What is needed is a small spring that swings a locking tube sideways when a treadmill's deck has been folded up. The tube is 35 mm thick outside, weighs 0.9 kg and hangs from a pin. A 14 mm rod runs down its middle.

- Fixing: one M4 screw in the tube's outside, 42 mm below the pin.
- A slot through the wall, 16 mm wide, runs from 14 to 86 mm below the screw.
- The spring must press on the rod, whose surface, before the tube locks, lies 10.8 mm inside the tube's outside at 77 mm below the screw.
- At 77 mm below the screw the tube moves 1.6 mm away from the rod as it locks. At least 3 N must remain there.
- It must not scratch the rod.
- Several thousand cycles, no maintenance, 30,000 a year.

A flat leaf fits on the tube and through its slot, where a coil spring would need a seat of its own. It is blanked from hard 301 stainless strip, 15 x 0.8 mm, which leaves 0.5 mm at each side of the slot and needs no coating.

A foot 26 mm long lies on the tube, with a 4.5 mm hole 16 mm from the bend. From there a 62 mm arm slopes inward at 10°: 62 x sin 10° = 10.8 mm, which reaches the rod. The rod pushes the arm outward, and nothing holds the foot down between the screw and the bend, so the leaf flexes from the rim of the screw's 8 mm head: L = 62 + 16 - 4 = 74 mm. With 3EI/L³ that gives 0.9 N/mm. Bent to 14° when free, the tip would be pushed back by 4.2 mm, and only (4.2 - 1.6) x 0.9 = 2.3 N would be left after the tube has moved 1.6 mm. So it is bent to 16° when free: fitting it pushes the tip back by 6.3 mm, which gives 5.7 N, and (6.3 - 1.6) x 0.9 = 4.2 N are left. The stress is highest across the screw's hole, where 10.5 mm of the width remain: 5.7 x 78 / 1.12 = 400 MPa, low for hard strip.

The bend has a radius of four thicknesses, so that hard strip doesn't crack. Tumbling takes off the burrs that would scratch the rod.

The model, in CadQuery:

```python
"""Latch spring, drawn as fitted, with its arm at 10 degrees; the free angle is larger.

The origin is at the bend, 58 mm below the pin. y runs down the tube and z toward the rod; the foot's face at z = t lies on the tube.
"""

from math import cos, radians, sin
import cadquery as cq

LEAF_SCREW = 42
LEAF_ROOT = 58

t = 0.8
width = 15
length = 26
flange = 66  # its tip presses on the rod
angle = 10
radius = 3.2

inner = radius
outer, a = inner + t, radians(angle)


def on(r, turn, run=0):
    return (r * sin(turn) + run * cos(turn), outer - r * cos(turn) + run * sin(turn))


result = (
    cq.Workplane("YZ")
    .moveTo(-length, 0)
    .lineTo(0, 0)
    .threePointArc(on(outer, a / 2), on(outer, a))
    .lineTo(*on(outer, a, flange - outer))
    .lineTo(*on(inner, a, flange - outer))
    .lineTo(*on(inner, a))
    .threePointArc(on(inner, a / 2), (0, t))
    .lineTo(-length, t)
    .close()
    .extrude(width / 2, both=True)
    .edges("|Z")
    .fillet(3)
    .copyWorkplane(cq.Workplane("XY"))
    .center(0, LEAF_SCREW - LEAF_ROOT)
    .circle(4.5 / 2)
    .cutBlind(t)
)
```
